- Inner tube of a fire nozzle. With a fixed baffle it meters 80 L/s at 0.8 MPa and throws a fog cone of at least 100 degrees; a sliding sleeve outside turns the fog into a jet.
- Datum: the front face of the vaned disc that holds the baffle's 16 mm stem, forward positive. The barrel must hold that disc, 96 mm across, in place.
- Nozzle base: bore 96 to 6.7 mm, flaring to 98 at 9.5, thread M100 x 2 from 13.5 to 26.5, bore 104 from 35 to its end at 78, outside 112. An M5 set screw comes in at 30.
- Baffle: 80 mm rim at 237.
- Sleeve: bore 114 up to 126 and 112 from 129, front edge at 236 for fog, moving 30 mm forward. It needs a seal, and its 6 mm guide screw, at 106 in fog, reaches in to radius 53.5.
- Load: at 1.2 MPa, 8.7 kN forward.
- Gritty water; 200 a year.

Flow, fog angle and the sleeve's guidance all hang on one axis, so the barrel is turned from 6061 tube and hard anodised against grit.

Its mouth flares as a 120 degree cone. Between cone and baffle rim lies a gap of 8.4 mm, a ring of about 2,200 mm²; at 40 m/s that passes 80 L/s with a flow coefficient of 0.9. The 72 mm throat behind it leaves 3,870 mm² round the stem, so the gap does the metering.

The nose clamps the vaned disc and carries an O-ring ahead of the thread, which keeps thread and set screw dry. The 13 mm of engaged thread takes 8.7 kN at about 4 MPa. The set screw bears on a plain relief, not on the thread.

Outside, 111.8 mm lands guide the sleeve, with a seal groove near the mouth. A waist 37 mm long and 3 deep lets the guide screw travel its 30 mm. A deeper one saves weight and leaves 7 mm of wall.

The model, in OpenSCAD:

```openscad
// Barrel. Z runs forward along its axis; the brief's datum, the front face of the vaned disc, is z = 200.

$fn = 180;
eps = 1;

STROKE = 30;  // pattern sleeve, from fog to jet
LEAD_IN = 0.5;
PLAY = 0.1;  // on the diameter of the nose
SEAL_DEPTH = 2.8;
SEAL_W = 4.3;
SMALL_DEPTH = 2.1;
SMALL_W = 3.6;
SPANNER_D = 5;  // two holes for a pin spanner, drilled to twice this depth
SPANNER_DEPTH = 3;
NOZZLE_END = 278;
SPIDER_Z = 170;
SPIDER_L = 30;
SPIDER_D = 96;
BARREL_D = 112;
BARREL_BORE = 86;
BARREL_END = 436;
BARREL_SEAL_Z = 414;
BARREL_SPIGOT_D = 104;
BARREL_THREAD = 100;
BARREL_SHOULDER = 236;
BARREL_NOSE_L = 10;
NOSE_SEAL_Z = 204;
BARREL_THREAD_END = 227;
MOUTH_BORE = 72;
MOUTH_Z0 = 304;
MOUTH_Z1 = 322;
MOUTH_BLEND = 10;
MOUTH_R = BARREL_D / 2 - 1;
HOLLOW_D = 86;
HOLLOW_Z0 = 370;
HOLLOW_Z1 = 404;
TRACK_Z = 306;
TRACK_W = 7;
TRACK_DEPTH = 3;
BARREL_PLAY = 0.2;
FOG_ANGLE = 120;

SPIDER_END = SPIDER_Z + SPIDER_L;
NOSE_END = SPIDER_END + BARREL_NOSE_L;
BARREL_RELIEF_R = BARREL_THREAD / 2 - 1.5;
FOG = FOG_ANGLE / 2;
MOUTH_BLEND_Z = BARREL_END - (MOUTH_R - MOUTH_BORE / 2) / tan(FOG) - MOUTH_BLEND * tan(FOG / 2);

NOSE_R = (SPIDER_D - PLAY) / 2;
THREAD_R = BARREL_THREAD / 2;
SPIGOT_R = (BARREL_SPIGOT_D - BARREL_PLAY) / 2;
BODY_R = (BARREL_D - BARREL_PLAY) / 2;
BODY_Z = NOZZLE_END + 0.5;

// Contours as [radius, z]: the outer one rises, the inner one returns.
BARREL_OUTER = [
    [NOSE_R - LEAD_IN, SPIDER_END],
    [NOSE_R, SPIDER_END + LEAD_IN],
    [NOSE_R, NOSE_END],
    [THREAD_R - 1.5, NOSE_END],
    [THREAD_R, NOSE_END + 1.5],
    [THREAD_R, BARREL_SHOULDER],
    [SPIGOT_R - LEAD_IN, BARREL_SHOULDER],
    [SPIGOT_R, BARREL_SHOULDER + LEAD_IN],
    [SPIGOT_R, BODY_Z],
    [BODY_R - LEAD_IN, BODY_Z],
    [BODY_R, BODY_Z + LEAD_IN],
    [BODY_R, BARREL_END - LEAD_IN],
    [BODY_R - LEAD_IN, BARREL_END]
];
BARREL_INNER = [
    [MOUTH_R, BARREL_END],
    for (i = [20:-1:0])
        let (a = FOG * i / 20)
        [MOUTH_BORE / 2 + MOUTH_BLEND * (1 - cos(a)), MOUTH_BLEND_Z + MOUTH_BLEND * sin(a)],
    [MOUTH_BORE / 2, MOUTH_Z1],
    [BARREL_BORE / 2, MOUTH_Z0],
    [BARREL_BORE / 2, SPIDER_END]
];

// Grooves: floor radius, centre z, width
BARREL_GROOVES = [
    [BARREL_RELIEF_R, (BARREL_THREAD_END + BARREL_SHOULDER) / 2, BARREL_SHOULDER - BARREL_THREAD_END],
    [SPIDER_D / 2 - SMALL_DEPTH, NOSE_SEAL_Z, SMALL_W],
    [BARREL_D / 2 - SEAL_DEPTH, BARREL_SEAL_Z, SEAL_W],
    [BARREL_D / 2 - TRACK_DEPTH, TRACK_Z + STROKE / 2, STROKE + TRACK_W],
    [HOLLOW_D / 2, (HOLLOW_Z0 + HOLLOW_Z1) / 2, HOLLOW_Z1 - HOLLOW_Z0]
];

// The section of a groove centred on z.
module band(floor_r, z, width) {
    translate([floor_r, z - width / 2])
        square([BARREL_D - floor_r, width]);
}

// A blind drilled hole along +z, `depth` at its full diameter.
module drill(d, depth) {
    rotate_extrude()
        polygon([
            [0, -eps],
            [d / 2, -eps],
            [d / 2, depth],
            [0, depth + d / 2 / tan(59)]
        ]);
}

module barrel() {
    difference() {
        rotate_extrude()
            difference() {
                polygon(concat(BARREL_OUTER, BARREL_INNER));
                for (g = BARREL_GROOVES)
                    band(g[0], g[1], g[2]);
            }
        for (side = [-1, 1])
            translate([0, side * BARREL_D / 2, HOLLOW_Z0 - 3 * SPANNER_D])
                rotate([side * 90, 0, 0])
                    drill(SPANNER_D, 2 * SPANNER_DEPTH);
    }
}

barrel();
```
